- Lower half of the hollow fork that carries a drone's laser detector between its roll and tilt joints. The upper half meets it at z 0.
- Datum: on the roll axis, below the pan axis; x to the drone's left, y aft, z up.
- Three spigots, 28 mm across and 5 mm long: one pointing forward from y 68.5 on the roll axis, two pointing outward from x ±54.5 at y -16. Each has a threaded M2 hole facing down, 2.5 mm from its shoulder.
- Upper half: screw bosses at (61, 16) and (38, 62).
- The detector swings 60 mm round the tilt axis, which joins the outer spigots, and reaches x ±49.
- Nothing may pass 70 mm from the roll axis.
- Wires run inside, from the rear spigot to the right one, at x -54.5.
- Load 9.3 N, and 3 g in a landing. The moulding press stops at 150 MPa.

The fork must reach round the detector yet stay inside a 70 mm radius. That leaves limbs 10 mm wide, from x 56 to 66, and a rear beam from y 57 to 67. The detector reaches only y 44.

This half is a channel 9 mm deep with 1.6 mm walls, moulded in PA6-GF30 with a straight pull. In a landing each limb carries 14 N on 73 mm, about 1 N m. If the halves share that unbonded, each limb sees about 10 MPa, and the rear beam, twisted on the 78 mm to its own middle, about 26 MPa in shear.

The long thin channel fills from one end. I estimate 120 MPa, which leaves some reserve below 150; a trial shot must confirm it.

Half-barrels with a 28.1 mm bore hold the three spigots, each with one screw from below. Two more screws close the seam. Both are on the left, because wires fill the right. Their heads sink into 4.6 mm wells and bear on 1.8 mm of plastic.

The model, in CadQuery:

```python
"""Yoke bottom."""

import math
import cadquery as cq

WALL = 1.8  # under the heads of the seam screws
DRAFT = 1
CLEAR = 2.4  # holes for 2.2 mm thread-forming screws

JOINT_D, JOINT_LENGTH, JOINT_SPIGOT_D, JOINT_SPIGOT = 32, 17.5, 28, 5
TILT_AHEAD = 16  # of the pan axis, through the detector's centre of mass
ROLL_HUB = 86
TILT_HUB = 37
YOKE_HALF, YOKE_BACK = TILT_HUB + JOINT_LENGTH, ROLL_HUB - JOINT_LENGTH
LIMB_HALF, LIMB_WALL = 9, 1.6
YOKE_SCREWS = [(61, 16), (38, 62)]
HUB_DEPTH = 13.5
YOKE_HUBS = [
    cq.Plane((0, YOKE_BACK, 0), (1, 0, 0), (0, -1, 0)),
    cq.Plane((-YOKE_HALF, -TILT_AHEAD, 0), (0, -1, 0), (-1, 0, 0)),
    cq.Plane((YOKE_HALF, -TILT_AHEAD, 0), (0, 1, 0), (1, 0, 0)),
]
HUB_SCREWS = [hub.toWorldCoords((0, 0, JOINT_SPIGOT / 2)).toTuple()[:2] for hub in YOKE_HUBS]


def yoke_plan(inset=0):
    """The yoke's outline; inset moves it inward."""
    outer, back = 66 - inset, 67 - inset
    inner, front = 56 + inset, 57 + inset
    end = -TILT_AHEAD + inset
    x, y = 46, 47  # centre of both arcs at a corner
    return (
        cq.Workplane("XY")
        .moveTo(inner, end)
        .lineTo(outer, end)
        .lineTo(outer, y)
        .tangentArcPoint((x, back), relative=False)
        .lineTo(-x, back)
        .tangentArcPoint((-outer, y), relative=False)
        .lineTo(-outer, end)
        .lineTo(-inner, end)
        .lineTo(-inner, y)
        .tangentArcPoint((-x, front), relative=False)
        .lineTo(x, front)
        .tangentArcPoint((inner, y), relative=False)
        .close()
    )


def spun(profile):
    """The profile's (diameter, z) points revolved about Z."""
    return (
        cq.Workplane("XZ")
        .polyline([(d / 2, z) for d, z in profile])
        .close()
        .revolve(360, (0, 0, 0), (0, 1, 0))
        .val()
    )


def pegs(points, d, z0, z1, draft=0):
    """Rounds of diameter d at z0, which lean in by draft toward z1."""
    tip = d - 2 * abs(z1 - z0) * math.tan(math.radians(draft))
    peg = spun([(0, z0), (d, z0), (tip, z1), (0, z1)])
    return cq.Workplane("XY").pushPoints(points).eachpoint(lambda loc: peg.moved(loc))


def limb_body(inset=0):
    """Half of a gimbal arm: a channel that ends in barrels round the joints' spigots."""
    body = (
        yoke_plan(inset)
        .extrude(LIMB_HALF - inset, taper=2)
        .faces(">Z")
        .edges()
        .fillet(3 - inset)
        .mirror("XY")
    )
    bore = JOINT_D - inset / LIMB_WALL * (JOINT_D - JOINT_SPIGOT_D - 0.1)
    barrel = spun([
        (0, 0),
        (bore, 0),
        (bore, HUB_DEPTH - 2.6 - inset / 2),
        (bore - 3.6 + inset, HUB_DEPTH - 0.8 - inset),
        (0, HUB_DEPTH - inset),
    ])
    for hub in YOKE_HUBS:
        body = body.union(cq.Workplane(obj=barrel.moved(hub.location)))
    return body.cut(cq.Workplane("XY").box(300, 300, JOINT_D, centered=(True, True, False)))


half = limb_body().cut(limb_body(LIMB_WALL))

# screws to the spigots
half = half.union(pegs(HUB_SCREWS, 4.6, 1 - JOINT_D / 2, -JOINT_D / 2 - 0.2, 2))
half = half.cut(pegs(HUB_SCREWS, 2.2, 1 - JOINT_SPIGOT_D / 2, -JOINT_D))

# seam screws
half = half.union(pegs(YOKE_SCREWS, 7.4, 0, 1 - LIMB_HALF, -DRAFT))
half = half.cut(pegs(YOKE_SCREWS, CLEAR, 0, -WALL))
half = half.cut(pegs(YOKE_SCREWS, 4.6, -WALL, -LIMB_HALF, -DRAFT))

result = half
```
